This part holds a robot joint's motor, rear rotor bearing and brake on one axis and leads their heat to a flange; from its front face, the bonded stator (115 × 60 mm) starts at 15 mm with windings 6.5 mm longer at each end, the 50 × 65 × 7 bearing lies from 84.5 to 91.5 mm, and the brake (112 × 22 mm, three M4 screws on 103 mm from 0° on) follows. A front plate with a 116.97 mm spigot, 2.5 mm high, and three M4 threads on 150 mm at 72°, 180° and 288° closes the front, ten M8 screws on the same circle from 18° on clamp both, and a lid with a 112.9 mm spigot sits at 128.7 mm on four M3 threads on 124 mm from 27° on. Motor leads, 18 mm wide in their sleeve and already plugged, leave the front winding at −108°, brake leads leave at 180°, 107.2 mm from the front face, where a key must also reach a set screw at 121.3 mm, and a 23 mm wide sensor board's lead at 72° under the lid, with the board's underside at 116.1 mm; the motor peaks at 15 N m, and 1000 are needed a year.

Stator, bearing and brake must share an axis, so one piece of 6061-T6 is turned for all three; aluminium also carries the heat. The stator is bonded in a 115.06 mm bore against a 1.5 mm shoulder, in a wall 9.5 mm thick.

An 8.5 mm rear wall parts motor and brake. It holds the bearing against a 1.5 mm lip, and the brake's body shuts it in from behind. The brake lies in a 113 mm recess, which also centres the lid.

The flange is 168 mm wide and 6 mm thick, the body behind it 134 mm, so the M8 heads pass the wall with 1.5 mm to spare.

The leads have plugs on, so they can't be threaded through a hole. Their notch, 18 mm wide and 14.5 mm high, is open to the front face, and they slide in with the stator. At the other end, a slot 8 mm wide lets out the brake's leads, and a 25 mm window serves the sensor board.

The model, in build123d:

```python
"""Large motor case. The stator's leads leave its front end, which goes in last, and slide with their plug on into a notch that is open to the mouth.

z runs from the joint's output face toward the lid, so the case's front face lies at z = 105.5.
"""

import math
from types import SimpleNamespace as Sizes
from build123d import *

SEAT_PLAY = 0.015
BOND = 0.06
LEAD_IN = 0.5  # chamfer of bores and spigots
DRILL_POINT = 118
PITCH = {2: 0.4, 3: 0.5, 4: 0.7, 5: 0.8, 6: 1, 8: 1.25, 10: 1.5, 12: 1.75}
TAP_DRILL = {2: 1.6, 3: 2.5, 4: 3.3, 5: 4.2, 6: 5, 8: 6.8, 10: 8.5, 12: 10.2}
RUN_OUT = 2.5  # pitches drilled beyond a thread
CLEARANCE = {2: 2.4, 3: 3.4, 4: 4.5, 5: 5.5, 6: 6.6, 8: 9, 10: 11, 12: 13.5}
POST_STUD = {2: 4, 3: 6, 4: 8}
CIRCLE_SCREWS = 10  # in each ring of the output bearing, and in the circular spline
HALF_STEP = 180 / CIRCLE_SCREWS
SPLINE_STEP = 2.5  # the circular spline's register for the front plate
CASE_STEP, CASE_REGISTER = 1, 3  # the motor case's register for the front plate: so far outside the stator's bore, and so deep
PLATE_ANGLES = (72, 180, 288)  # the screws that hold the front plate on the case, and clock it; they stand between the gear's
RELIEF_CORNER = 4  # in the notches by which a flange passes the cap's lugs
RIB, LIP = 1, 1.5  # thickness of the rib behind the shaft seal, and of the lip that a ball bearing stops on
TUBE_STEP = 0.5
BRAKE_SCREWS = 3
BRAKE_PLATE = 3
BRAKE_ROOM = 0.5
BRAKE_HUB = 1  # the hub stands so far out of the disc, which slides free under the motor's code ring
RING_HEIGHT = 4
RING_GAP = 1.6
TRACKS_APART = 3.6  # a code ring's nonius track lies so far inside its master track; the sensor stands midway between them
BOARD = 1.6
READER = Sizes(inner=-3.5, outer=19, width=23, holes=((7.5, 8), (7.5, -8)), corners=(2, 6))  # from its sensors, outward; the gear's screws pass its outer corners
READER_POST = (2, 6)
READER_ROOM = 1
BOARD_POSTS = 4
BOARD_POST = (3, 5)
NOTCH_FLOOR = 1.5
GAP_PAD = 3  # between the driver's power stage and the board mount
LEAD_SLOT = (8, 23.5)  # in the motor case, wide and deep: for the brake's leads and the set screw's key
DECK_ANGLE = -HALF_STEP  # the driver is turned so that all leads rise between the gear's screws
READER_ANGLE, BRAKE_ANGLE, MOTOR_ANGLE = 90 + DECK_ANGLE, 180, -90 + DECK_ANGLE  # where the leads leave the motor case
SLEEVE = 0.75
LUG_TRIM = 1


def joint_size(**given):
    """A size of joint, with the heights of its stack worked out."""
    s = Sizes(**given)
    s.shoulder = s.bearing_at + s.bearing[2]
    s.cup_at = s.shoulder + 0.5
    s.spline_top = s.cup_at + s.cup_length
    s.spline_at = s.spline_top - s.spline_width
    s.seal_at = s.spline_top + SPLINE_STEP + 0.5
    s.spring_at = s.seal_at + s.seal_width + RIB
    s.front_at = s.spring_at + s.wave.height
    s.case_at = s.spline_top + s.plate
    s.stack_at = s.front_at + s.ball[2] + 2.5
    s.stack_top = s.stack_at + s.stack
    s.ceiling = s.stack_top + s.winding + 1.5
    s.rear_at = s.ceiling + LIP
    s.floor = s.rear_at + s.ball[2]
    s.brake_top = s.floor + s.brake[1]
    s.hub_top = s.brake_top - BRAKE_PLATE + BRAKE_HUB
    s.ring_top = s.brake_top - BRAKE_PLATE + RING_HEIGHT
    s.shaft_top = s.ring_top - s.ring_lip
    s.reader_top = s.ring_top + RING_GAP + BOARD
    s.ring_at = s.reader_top + RING_GAP
    s.mount_at = s.reader_top + READER_POST[1]
    s.mount_top = s.mount_at + s.hub_ball[2] + LIP
    s.driver_at = s.mount_top + GAP_PAD
    s.driver_top = s.driver_at + BOARD
    s.case_top = s.driver_at - BOARD_POST[1] - NOTCH_FLOOR
    s.seat_d = s.ball[0] - 1  # rotor shaft under wave generator, brake hub and code ring
    s.tube_end = s.tube[0] - TUBE_STEP
    s.recess = s.brake[0] / 2 + BRAKE_ROOM
    s.track = round(s.code[0] * s.code[1] / math.pi - TRACKS_APART / 2, 1)
    s.post_top = s.top - s.pocket - s.cap_wall
    s.lug_nose = s.cap_r - s.lug + LUG_TRIM
    s.notch_top = s.stack_at - 0.5
    s.sleeve_high = s.phase_wire + 0.5 + 2 * SLEEVE
    s.lead_at = s.notch_top - s.sleeve_high / 2
    s.running = s.motor_torque / s.torque_constant
    return s


LARGE = joint_size(
    name="Large",
    body=106, rim=232, slant=20, top=287, dome=5, skirt=18, edge=6, cap_wall=3.5,  # barrel radius, rim height on the axis, cap
    cap_screw=(4, 10), cap_r=92, cap_angles=(40, 85, 143, -143, -85, -40), pocket=9, pocket_d=11,
    lug=6, relief=0, spot_d=9,
    rim_height=14, lip_at=1, pilot=60, o_ring=116, dowel=(6, 20), link_plate=20,  # output flange
    bearing=(80, 175, 25), bearing_at=15, rollers=128, roller=10, inner_pcd=102, outer_pcd=156,
    link_screw=(8, 50), bearing_screw=(6, 30), link_thread=22.5, bearing_thread=13,
    unit_screw=(8, 50), unit_seat=18, unit_thread=18, coupling=7, web=5, plate_screw=(4, 12), lead_notch=18,
    gear=50, ratio=160, cup_d=127, cup_length=57, boss_d=80, boss=10, boss_bore=40, cup_pcd=60, cup_screw=(12, 25), cup_thread=18,
    spline_d=170, spline_width=22, spline_pcd=150, gear_bore=135, spline_screw=(8, 50), spline_thread=16,
    tube=(35, 1.5), shaft_bore=38, ball=(50, 65, 7), seal_width=8, v_ring=(4, 6), plate=8, case_flange=6, flange_d=168, case_d=134,
    stator=115, stack=60, winding=6.5, gap_d=87, rotor_bore=72, slots=24, poles=28, phase_wire=4.5,
    land=2.5, wave=Sizes(width=4, sheet=0.6, height=1.5, free=3.8, newtons=120),  # the rotor bearings' shoulders and spring
    brake=(112, 22, 10), brake_screw=(4, 30), ring_d=66, code=(64, 1.5), ring_lip=0, hub_ball=(40, 52, 7), post_r=62, pad=(50, 16, 37.5),
    driver_r=70, driver_hole=24, mouth=54, plug=(18, 27, 12), motor_plug=(18, 30, 9), pin_pad=6.4, pin_hole=4, harness=9,
    saddles=(-35, 50), snake=9, outlet="outer", fuse=(12.5, 10, 6.5),
    motor_torque=9.6, torque_constant=0.18, gear_torque=(1096, 1534), rated=1000, peak=1534, static=56, amps=90)  # N m, the gear's as highest average and peak; the bearing's kN; the plugs' A


def sin(degrees):
    return math.sin(math.radians(degrees))


def cos(degrees):
    return math.cos(math.radians(degrees))


def tan(degrees):
    return math.tan(math.radians(degrees))


def polar(r, degrees):
    return r * cos(degrees), r * sin(degrees)


def ring_of(pcd, count, start=0):
    return [polar(pcd / 2, start + 360 * k / count) for k in range(count)]


def broken(corners):
    """An outline of (r, z) corners; a third number chamfers that corner."""
    out = []
    for before, here, after in zip(corners[-1:] + corners[:-1], corners, corners[1:] + corners[:1]):
        for r, z, *_ in (before, after) if len(here) > 2 else ():
            share = here[2] / math.dist((r, z), here[:2])
            out.append((here[0] + (r - here[0]) * share, here[1] + (z - here[1]) * share))
        if len(here) == 2:
            out.append(here)
    return out


def section(corners):
    """The half section of a round piece, to revolve about z."""
    with BuildSketch(Plane.XZ) as sketch:
        with BuildLine():
            Polyline(broken(list(corners)), close=True)
        make_face()
    return sketch.sketch


def level(z, down=False):
    return Location((0, 0, z), (0, 0, 0)) * Rot(0, 180 * down, 0)


def drilled_depth(thread, depth):
    return depth + RUN_OUT * PITCH[thread]


class BlindHole(BasePartObject):
    """Steps of (diameter, depth) down from the face, which end in a drill's point."""

    def __init__(self, *steps):
        corners, top = [(0, 0)], 0
        for d, depth in steps:
            corners, top = corners + [(d / 2, -top), (d / 2, -depth)], depth
        outline = Wire.make_polygon([(r, 0, z) for r, z in corners + [(0, -top - d / 2 / tan(DRILL_POINT / 2))]])
        super().__init__(Solid.revolve(Face(outline), 360, Axis.Z), mode=Mode.SUBTRACT)


class TappedHole(BlindHole):
    def __init__(self, thread, depth):
        super().__init__((thread, depth), (TAP_DRILL[thread], drilled_depth(thread, depth)))


class FlatHole(BasePartObject):
    """A hole with a flat floor, which clears what stands up to `above` over the face."""

    def __init__(self, d, depth, above=0):
        super().__init__(Solid.make_cylinder(d / 2, depth + above, Plane((0, 0, -depth))), mode=Mode.SUBTRACT)


DOWN = (Align.CENTER, Align.CENTER, Align.MAX)


def reliefs(s):
    """Notches in a flange, by which it passes the cap's lugs."""
    with BuildSketch() as notches:
        with Locations([Rot(0, 0, angle) * Pos(s.cap_r - s.lug, 0) for angle in s.cap_angles]):
            RectangleRounded(2 * s.relief, s.relief, RELIEF_CORNER, align=(Align.MIN, Align.CENTER))
    return notches.sketch


def spline_holes(s, low, high):
    """Cuts the ten screw holes and the notches of a flange in the gear's stack."""
    with Locations(level(high)), PolarLocations(s.spline_pcd / 2, CIRCLE_SCREWS, HALF_STEP):
        FlatHole(CLEARANCE[s.spline_screw[0]], high - low)
    if s.relief:
        extrude(Pos(0, 0, low) * reliefs(s), high - low, mode=Mode.SUBTRACT)


def plate_screws(s):
    return [polar(s.spline_pcd / 2, angle) for angle in PLATE_ANGLES]


def motor_case_section(s):
    """The stator lies under the rear wall, and brake and encoders above it. The brake shuts the rear bearing in against a lip."""
    outer, wall, bore, seat = s.flange_d / 2, s.case_d / 2, (s.stator + BOND) / 2, (s.ball[1] + SEAT_PLAY) / 2
    lip, flange, register, step = s.ball[1] / 2 - s.land, s.case_at + s.case_flange, s.stator / 2 + CASE_STEP, s.case_at + CASE_REGISTER
    return [(bore, step, LEAD_IN), (register, step), (register, s.case_at, LEAD_IN), (outer, s.case_at, LEAD_IN), (outer, flange, LEAD_IN), (wall, flange), (wall, s.case_top, LEAD_IN),
            (s.recess, s.case_top, LEAD_IN), (s.recess, s.floor), (seat, s.floor, 0.3), (seat, s.rear_at), (lip, s.rear_at), (lip, s.ceiling),
            (bore - 1.5, s.ceiling), (bore - 1.5, s.stack_top), (bore, s.stack_top)]


def post_places(s, turn=DECK_ANGLE):
    return ring_of(2 * s.post_r, BOARD_POSTS, 45 + turn)


def brake_screw_places(s):
    return ring_of(s.brake[0] - 2 * s.brake_screw[0] - 1, BRAKE_SCREWS, 0)


def case_notches(s):
    """(angle, width, depth) of the window for the encoder board, and of the slot for the brake's leads."""
    return (READER_ANGLE, READER.width + 2 * READER_ROOM, s.case_top - s.reader_top + BOARD + READER_ROOM), (BRAKE_ANGLE, *LEAD_SLOT)


s = LARGE

with BuildPart() as case:
    revolve(section(motor_case_section(s)), Axis.Z)
    spline_holes(s, s.case_at, s.case_at + s.case_flange)
    with Locations(level(s.floor)), Locations(brake_screw_places(s)):
        FlatHole(s.brake_screw[0], s.floor - s.ceiling)
    with Locations(level(s.case_top)), Locations(post_places(s)):
        TappedHole(BOARD_POST[0], POST_STUD[BOARD_POST[0]])
    for angle, width, depth in case_notches(s):
        with Locations(Rot(0, 0, angle) * Pos(s.case_d / 2, 0, s.case_top)):
            Box(s.case_d, width, depth, align=DOWN, mode=Mode.SUBTRACT)
    with Locations(level(s.case_at + s.case_flange)), Locations(plate_screws(s)):
        FlatHole(CLEARANCE[s.plate_screw[0]], s.case_flange)
    with Locations(Rot(0, 0, MOTOR_ANGLE) * Pos(s.flange_d / 2, 0, s.notch_top)):
        Box(s.flange_d, s.lead_notch, s.notch_top - s.case_at, align=DOWN, mode=Mode.SUBTRACT)

result = case.part
```
